A small locomotive's axle rides on a sprung 10 mm steel plate, guided by 16 mm pins that hang from the chassis. Please design the block that stands on the plate and holds one pin's plastic bush.

Datum: pin axis, top of plate.
- Bush: 28 mm outside. Its lowest 10 mm sits in a 28.4 mm hole in the plate; a flange 38 × 2.5 mm rests on the plate; it rises to 56 mm.
- Plate: edge 22.5 mm outboard; M8 thread 36 mm toward the axle.
- Axle bearing's foot: begins 52 mm toward the axle.
- Spring saddle: 45 mm wide, lands at height 57.5 mm, with a hole over the M8 thread.
- Rubber stop: 44 mm ring round the pin, must be met at 57.5 mm.

Loads: 335 N from the saddle, 670 N from the stop, 230 N sideways at the bush. Outdoors, with ballast dust. Eight a year.

Saddle and stop both want a face at 57.5 mm, so one plain block of that height serves both. I mill it from 6061-T6 in two set-ups; eight pieces don't justify a casting.

It is 45 mm wide, flush with the plate's edge, which leaves 8.5 mm of wall beside the 28 mm bore. It runs from 25 mm beyond the pin to 50 mm toward the axle, 2 mm short of the bearing's foot. The stop lands on a ring of about 860 mm², so 670 N is only 0.8 MPa.

One 9 mm hole, 36 mm from the bore, lets a single M8 bolt clamp saddle, block and plate. The block can't swing round that bolt, because the bush's nose sits in the plate. A recess 38.4 mm wide and 2.7 mm deep in the underside shuts the bush's flange in, so the bush can't climb out with the pin.

The part in FreeCAD (millimetres):

```python
"""Guide block. About its bush; -y is toward the axle."""

import FreeCAD as App
import Part
from FreeCAD import Vector

P = 45
CLEAR = {3: 3.4, 4: 4.5, 5: 5.5, 6: 6.6, 8: 9, 10: 11, 12: 13}
GUIDE_U, GUIDE_BOLT_U, GUIDE_ENDS, GUIDE_H = 122, 86, (72, 147), 57.5
BUSH_D = 28
BUSH_FLANGE_D, BUSH_FLANGE = 38, 2.5


def drilled(part, points, d, z, depth):
    """Holes along z in the part that is being built."""
    for x, y in points:
        part = part.cut(Part.makeCylinder(d / 2, depth, Vector(x, y, z)))
    return part


RECESS_D, RECESS_DEPTH = BUSH_FLANGE_D + 0.4, BUSH_FLANGE + 0.2

y_min, y_max = (u - GUIDE_U for u in GUIDE_ENDS)
block = Part.makeBox(P, y_max - y_min, GUIDE_H, Vector(-P / 2, y_min, 0))
block = drilled(block, [(0, 0)], BUSH_D, 0, GUIDE_H)
block = block.makeChamfer(0.5, [e for e in block.Edges if isinstance(e.Curve, Part.Circle)])
block = drilled(block, [(0, 0)], RECESS_D, 0, RECESS_DEPTH)
block = drilled(block, [(0, GUIDE_BOLT_U - GUIDE_U)], CLEAR[8], 0, GUIDE_H)

result = block
Part.show(result)
```
